- Carries a robot's elbow on its shoulder, and hides the harness. One per arm, 1,000 a year.
- Datum: elbow end z = 0; the shoulder's branch face is at z = 176. Both joints are Ø90 and the arm should run on flush.
- Shoulder: pilot Ø84, floor at z = 181.5, twelve M3 threads on Ø75 (15° and every 30°), two Ø4 dowels at ±87° standing 5 proud; angles as seen on its face. Nothing may show outside.
- Elbow: a fixed spigot Ø84.08, 30 long, onto which the tube is shrunk at 130 °C. It has M3 threads at 45° and 225°, at z 8, 16 and 24, and a Ø3 pin at 120°, z = 8, standing 0.9 out.
- Bending at the shoulder: 55 N m held, 107 N m peak.
- IP54.

The shoulder end is fixed first, while the elbow end is still open. So its flange can lie inside, and a long driver reaches the twelve screws through the tube. That keeps the outside smooth.

Tube and flange are turned in one piece from hollow 6061-T6 bar, which saves a joint at the place of highest bending. The wall is 2 in the middle, where 107 N m gives 107,000 / 11,900 mm³ = 9 MPa. It grows to 3 at both ends, for the shrink fit and the flange.

The flange seats on the pilot's floor. The outer wall stops 0.15 short of the shoulder, so the two faces can't fight. An O-ring groove in the pilot keeps water out.

At the elbow the bore is Ø84 for 30 mm. A blind keyway, 1.8 deep, slides over the pin and sets the angle during the few seconds of shrinking. Six countersunk holes take the securing screws just below the surface.

CAD program (build123d, mm):

```python
"""Upper arm tube. Its inside flange is dowelled and screwed to the shoulder, with a long driver through the tube. The end at z = 0 takes the elbow's coupling."""

import functools
import math
from collections import namedtuple
from dataclasses import dataclass
from build123d import *

UPPER_ARM = 280
LEAD, EDGE = 0.5, 0.3  # lead-in chamfers
SLIP = 0.03  # clearance of pilots and bonded hubs
NIP = 0.3  # stays open where screws clamp a bearing ring, whose width may be 0.12 under
FACE_GLAND = 0.8
FACE_GROOVE = 1.4
HAIRLINE = 0.15  # stays open at the shoulder's seam, so that the flange seats
CLEAR = {2.5: 2.7, 3: 3.4, 4: 4.5, 5: 5.5, 6: 6.6}
TAP_RUNOUT = 2  # drilled beyond a blind thread
DRILL_POINT = 140
LOCATOR_FREE = 4.02
LOCATOR_L = 10
PILOT_DEPTH = 5.5
HUB_LIP = 3
ROLLER_Z, ROLLER_W = 5.5, 10  # crossed roller bearing
CUP_Z = ROLLER_Z + ROLLER_W + HUB_LIP + 1
CUP_PILOT = 3
COVER_T = 5
TUBE_D = 11
TUBE_END = 10
TUBE_SEAL_W = 3
WAVE_H = 1.4
ENCODER_ROOM = 7
ENCODER_GAP = 0.4
READ_HEAD = (5, 5, 1)
BOARD_T = 1.6
BOARD_DEPTH = 9.5
PLATE_LEG = 3
SPIGOT_L, SPIGOT_WALL, COUPLING_WEB, ARM_WALL, ARM_RAMP, ARM_ROOT = 30, 5, 5, 2, 4, 15
COUPLING_RING, TUBE_SCREW_Z = -3, (8, 16, 24)  # heights of a coupling's O-ring and of its tube screws
SUNK_HEAD, SUNK_BELOW = 6.72, 0.15  # ISO 10642 M3, just under the tube's round face
KEYWAY_W, KEYWAY_DEPTH, KEYWAY_L, KEYWAY_CORNER = 3.1, 1.8, 9.8, 1.2  # of the keyway for the elbow's cross pin, inside the tube
Link = namedtuple("Link", "count turn dowel")  # screws into the next link: how many, and the direction of the first; and that of the two dowels, to each side
Hub = namedtuple("Hub", "thread count pcd turn")  # screws from the hub into the output flange
Arm = namedtuple("Arm", "screws pin")  # of an arm tube: the direction of its two opposite rows of screws, and that of the cross pin
Gear = namedtuple("Gear", "size ratio pitch_d depth rated peak")
Spline = namedtuple("Spline", "d width pcd count screw")
Boss = namedtuple("Boss", "d bore thick pcd count thread screw dowels")  # of the flexspline
Cam = namedtuple("Cam", "bore groove")  # of the wave generator and its circlip
Bearing = namedtuple("Bearing", "bore d width")
Motor = namedtuple("Motor", "d stack winding rim gap_d bore lead rated peak")
FRONT_BEARING, REAR_BEARING, TUBE_BEARING = Bearing(17, 26, 5), Bearing(20, 27, 4), Bearing(TUBE_END, 15, 4)  # 6803, 6704, 6700


@dataclass(eq=False)
class Size:
    """One size of joint module, with the diameters and heights that follow from its units."""
    name: str
    dia: float
    length: float  # seam to the cap's seat
    branch_z: float
    branch_x: float  # barrel axis to the branch's face
    cap_turn: float
    mark_turn: float
    wall: float  # of the housing, where it is cored
    metal: str  # of the output hub
    link: Link
    hub: Hub
    arm: Arm
    seal_d: float
    gear: Gear
    spline: Spline
    boss: Boss
    cam: Cam
    motor: Motor
    carrier_land: float  # the length over which the motor carrier lies in the housing, on heat paste
    carrier_screw: float
    post: float  # standoffs under the board

    def __post_init__(self):
        self.bore, self.lid_seat, self.lid_d, self.cap_pcd = self.dia - 14, self.dia - 11.5, self.dia - 19, self.dia - 7
        self.retainer_d, self.retainer_pcd = self.dia - 4, self.dia - 12
        self.roller_d, self.roller_bore, self.land_d = self.dia - 20, self.dia - 45, self.dia - 40
        self.pilot_d, self.link_pcd, self.link_bore, self.link_ring = self.dia - 6, self.dia - 15, self.dia - 22, self.dia - 26
        self.retainer_ring, self.dowel_pcd = self.roller_d + 1, self.roller_bore - 8
        self.cover_d, self.carrier_pcd = self.bore - 1, self.bore - 8
        self.hub_top = CUP_Z + (CUP_PILOT if self.boss.bore > TUBE_D else 0)
        self.spline_z = CUP_Z + self.gear.depth
        self.cover_z = self.spline_z + self.spline.width
        self.cam_top = self.cover_z - 0.3
        self.carrier_z = self.cover_z + COVER_T
        self.land_top = self.carrier_z + self.carrier_land
        self.front_z = self.cover_z + 1.5
        self.front_top = self.front_z + FRONT_BEARING.width
        self.stack_z = self.carrier_z + 1 + self.motor.winding
        self.stack_top = self.stack_z + self.motor.stack
        self.winding_d = self.motor.d - 2 * self.motor.rim
        self.board_z = self.length - BOARD_DEPTH
        self.brake_z = self.board_z - self.post
        self.rear_z = self.brake_z - WAVE_H - REAR_BEARING.width
        self.carrier_seat = self.cover_z + 0.5 + self.carrier_screw
        self.motor_ring_z = self.board_z - ENCODER_ROOM + 0.5
        self.tail_z = self.motor_ring_z + 2
        self.tube_bearing_z = self.tail_z - TUBE_BEARING.width
        self.tube_seal_z = self.tube_bearing_z - TUBE_SEAL_W - NIP
        self.track_z = self.board_z - READ_HEAD[2] - ENCODER_GAP
        self.output_ring_z = self.track_z - 2.5
        self.plate_z = self.board_z + BOARD_T + PLATE_LEG


LARGE = Size("Large", dia=90, length=112, branch_z=61, branch_x=52, cap_turn=32, mark_turn=0,
             wall=5, metal="alloy steel 42CrMo4", seal_d=58,
             link=Link(count=12, turn=15, dowel=87), hub=Hub(thread=4, count=8, pcd=35, turn=22.5), arm=Arm(screws=45, pin=120),
             gear=Gear(size=20, ratio=120, pitch_d=50.8, depth=21.3, rated=52, peak=107), spline=Spline(d=70, width=7.5, pcd=62, count=16, screw=16),
             boss=Boss(d=32, bore=16, thick=4.3, pcd=24, count=8, thread=5, screw=14, dowels=0), cam=Cam(bore=16, groove=15.2),
             motor=Motor(d=60, stack=15, winding=4, rim=1.8, gap_d=43, bore=33, lead=1.3, rated=0.75, peak=1.5), carrier_land=20, carrier_screw=20, post=19)
UPPER_TUBE = UPPER_ARM - 2 * LARGE.branch_x
LOCATOR_ROOM = LOCATOR_L / 2 + 0.5


def up(z):
    return Pos(0, 0, z)


def circle(pcd, count, z=0, turn=0):
    """Places on a bolt circle."""
    return [Rot(0, 0, turn + 360 * k / count) * Pos(pcd / 2, 0, z) for k in range(count)]


def turned_over(places):
    return [place * Rot(180, 0, 0) for place in places]


def radial(turn, radius, z):
    """A place on a round wall, with z pointing outward."""
    return Rot(0, 0, turn) * Pos(radius, 0, z) * Rot(0, 90, 0)


def half_section(*corners):
    """The half section of a round piece, from corners (diameter, z) or (diameter, z, chamfer)."""
    spots = [Vector(c[0] / 2, c[1]) for c in corners]
    points = []
    for k, (corner, spot) in enumerate(zip(corners, spots)):
        beside = (spots[k - 1], spots[(k + 1) % len(spots)])
        points += [spot + (other - spot).normalized() * corner[2] for other in beside] if len(corner) > 2 else [spot]
    with BuildSketch(Plane.XZ) as section:
        with BuildLine():
            Polyline(*points, close=True)
        make_face()
    return section.sketch


def ring_section(bore, outside, z0, z1, *edge):
    return half_section((bore, z0, *edge), (outside, z0, *edge), (outside, z1, *edge), (bore, z1, *edge))


@functools.cache
def blind_hole(d, depth, drill, runout=TAP_RUNOUT):
    """The room of a tapped or reamed hole below z = 0, with the drill's run-out and point."""
    floor = -depth - runout
    with BuildPart() as hole:
        revolve(half_section((0, 0), (d, 0), (d, -depth), (drill, -depth), (drill, floor),
                             (0, floor - drill / 2 / math.tan(math.radians(DRILL_POINT / 2)))), Axis.Z)
    return hole.part


def reamed(d, depth):
    return blind_hole(d, depth, round(d - 0.2, 1), 1)


def link_screws(s, z=0):
    return circle(s.link_pcd, s.link.count, z, s.link.turn)


def link_dowels(s, z=-PILOT_DEPTH):
    """They carry the torque both ways. As they aren't opposite, the link fits in one position only."""
    return [Rot(0, 0, side * s.link.dowel) * Pos(s.link_pcd / 2, 0, z) for side in (1, -1)]


UPPER_FOOT = up(UPPER_TUBE) * Rot(180, 0, 0)  # the shoulder's branch face, in the upper arm tube


def pilot_groove(s, z=COUPLING_RING):
    """Root diameter and flanks of the groove for the O-ring in a branch's pilot."""
    return s.pilot_d - 2 * FACE_GLAND, z - FACE_GROOVE / 2, z + FACE_GROOVE / 2


def tube_screws(s, radius):
    """Two opposite rows along the arm"""
    return [radial(s.arm.screws + half, radius, z) for z in TUBE_SCREW_Z for half in (0, 180)]


def tube_end(s):
    """What is cut in the wall round a coupling: the keyway for its cross pin, and the sunk screw holes"""
    mouth = SUNK_HEAD + 2 * (SUNK_BELOW + LEAD)
    with BuildPart() as hole:
        revolve(half_section((0, 0), (mouth, 0), (CLEAR[3], (CLEAR[3] - mouth) / 2), (CLEAR[3], -SPIGOT_WALL), (0, -SPIGOT_WALL)), Axis.Z)
    with BuildPart() as cut:
        with BuildSketch(Rot(0, 0, s.arm.pin)):
            with Locations((s.pilot_d / 2 + KEYWAY_DEPTH, 0)):
                RectangleRounded(6, KEYWAY_W, KEYWAY_CORNER, align=(Align.MAX, Align.CENTER))
        extrude(amount=KEYWAY_L)
        with Locations(tube_screws(s, s.dia / 2 + LEAD)):
            add(hole.part)
    return cut.part


def upper_arm_section():
    s, seam, face, web, root = LARGE, UPPER_TUBE - HAIRLINE, UPPER_TUBE + PILOT_DEPTH, UPPER_TUBE - COUPLING_WEB, UPPER_TUBE - ARM_ROOT
    pilot, bore = s.pilot_d - SLIP, s.dia - 2 * ARM_WALL
    return half_section((s.pilot_d, 0, LEAD), (s.dia, 0, EDGE), (s.dia, seam, EDGE), (pilot, seam), (pilot, face, LEAD), (s.link_bore, face, EDGE), (s.link_bore, web, EDGE),
                        (s.pilot_d, web, 2 * LEAD), (s.pilot_d, root), (bore, root - ARM_RAMP), (bore, SPIGOT_L + ARM_RAMP), (s.pilot_d, SPIGOT_L))


root, z0, z1 = pilot_groove(LARGE, UPPER_TUBE - COUPLING_RING)
with BuildPart() as part:
    revolve(upper_arm_section(), Axis.Z)
    revolve(ring_section(root, LARGE.dia, z0, z1), Axis.Z, mode=Mode.SUBTRACT)
    with Locations([UPPER_FOOT * place for place in link_screws(LARGE)]):
        Hole(CLEAR[3] / 2)
    with Locations([UPPER_FOOT * place for place in turned_over(link_dowels(LARGE))]):
        add(reamed(LOCATOR_FREE, LOCATOR_ROOM), mode=Mode.SUBTRACT)
    add(tube_end(LARGE), mode=Mode.SUBTRACT)

result = part.part
```
